A bracket on the right wall of an imaging chamber holds the roller catch that keeps the door shut, in a place where the catch can be set once the door hangs. Take x from the centre, y back from the doorway's face and z up from the bench: the wall's inner face is at x = 163.3, a drawer passes below with its top at z = 115, the chamber's mouth ends at z = 352, and the catch is 15 mm wide about x = 154 and 46 high about z = 240, from y = 8 to 28. Its foot faces left at x = 134.2 with M3 threads at y = 23, z = 228 and 252, it must shift 1.5 mm each way in depth and height, the door loads it with an estimated 36 N on shutting, and we make 300 cabinets a year.

The catch's foot faces sideways while the door's force runs front to back, so the bracket is an angle. It is 1.2 mm DC01 steel, laser-cut, bent once and powder coated black, and its front leg is welded to the wall.

The inner leg is 22 mm deep and carries the foot. Its two holes are 6 mm wide for M3 screws, which gives the 1.5 mm of setting each way. The screws need wide washers, 9 mm across, since their heads would slip through the holes. They can be reached from inside the chamber.

The front leg has a cut-out 54 mm high through which the catch reaches the door. That is 4 mm to spare at each end, and still 2.5 with the catch set fully up or down.

Above and below the cut-out 143 mm of the leg still meets the wall. The fold, 147 mm long, is loaded more, since the force acts 20 mm away from it. Beside the cut-out it can't pass the load straight to the wall, which leaves 24 mm of fold above and 69 mm below. With half the force on the upper 24 mm, that is 18 x 20 / (24 x 1.2² / 6) = 63 MPa, under half of DC01's yield point of at least 140 MPa.

The bracket starts at z = 128, 13 mm above the drawer. Rounded reliefs end the fold short of the front leg's ends.

The part in OpenSCAD (millimetres):

```openscad
// Right jamb.

$fn = 96;

eps = 0.01;

T = 1.2;
CATCH_X = 154;
CATCH_Z = 240;
CATCH_W = 15;
CATCH_L = 54;
CATCH_PLAY = 1.5;
CATCH_SCREWS = [for (s = [-1, 1]) [23, CATCH_Z + s * 12]];  // in wide holes: the catch is set in depth and height
DRAWER_X = 150;
SLIDE_T = 13.3;
DARK_X = DRAWER_X + SLIDE_T;
JAMB_X = 133;
JAMB_Y = 12;
JAMB_Z = [128, 325];
JAMB_D = 22;
NOTCH_Z = [139, 296];
NOTCH_W = 10;
NOTCH_L = 18;
LEG_R = 4;

// A box between the two ends of each range.
module block(x, y, z) {
    translate([x[0], y[0], z[0]])
        cube([x[1] - x[0], y[1] - y[0], z[1] - z[0]]);
}

// A rectangle from low to high, with its low corner rounded.
module round_corner(low, high, r) {
    hull() {
        translate(low + [r, r]) circle(r);
        translate(low + [r, 0]) square(high - low - [r, 0]);
        translate(low + [0, r]) square(high - low - [0, r]);
    }
}

// A bent strip of sheet, with inner bend radius r.
module folded(z, t = T, r = T) {
    low = [JAMB_X, JAMB_Y];
    high = [DARK_X, JAMB_Y + JAMB_D + 1];
    translate([0, 0, z[0]])
        linear_extrude(z[1] - z[0])
            difference() {
                round_corner(low, high, r + t);
                round_corner(low + [t, t], high + [1, 1], r);
            }
}

// The side view of the inner leg, with its rear corners rounded.
module leg_outline(z) {
    x = [JAMB_X - 1, DARK_X + 1];
    hull() {
        block(x, [JAMB_Y - 1, JAMB_Y + T], z);
        for (c = [z[0] + LEG_R, z[1] - LEG_R])
            translate([x[0], JAMB_Y + JAMB_D - LEG_R, c])
                rotate([0, 90, 0])
                    cylinder(r = LEG_R, h = x[1] - x[0]);
    }
}

// A round-ended relief through the front sheet.
module notch(z) {
    hull()
        for (s = [-1, 1])
            translate([JAMB_X + s * (NOTCH_L - NOTCH_W) / 2, JAMB_Y - eps, z])
                rotate([-90, 0, 0])
                    cylinder(d = NOTCH_W, h = T + 2 * eps);
}

// An angle at the side of the mouth; its inner leg runs between two round reliefs.
module jamb() {
    leg_z = [NOTCH_Z[0] + NOTCH_W / 2, NOTCH_Z[1] - NOTCH_W / 2];
    difference() {
        union() {
            intersection() {
                folded(JAMB_Z);
                leg_outline(leg_z);
            }
            for (z = [[JAMB_Z[0], leg_z[0]], [leg_z[1], JAMB_Z[1]]])
                block([JAMB_X, DARK_X], [JAMB_Y, JAMB_Y + T], z);
        }
        for (z = NOTCH_Z)
            notch(z);
    }
}

difference() {
    jamb();
    block([CATCH_X - CATCH_W / 2 - 1, DARK_X + eps],
          [JAMB_Y - eps, JAMB_Y + T + eps],
          [CATCH_Z - CATCH_L / 2, CATCH_Z + CATCH_L / 2]);
    for (q = CATCH_SCREWS)
        translate([JAMB_X - eps, q[0], q[1]])
            rotate([0, 90, 0])
                cylinder(d = 3 + 2 * CATCH_PLAY, h = T + 2 * eps);
}
```
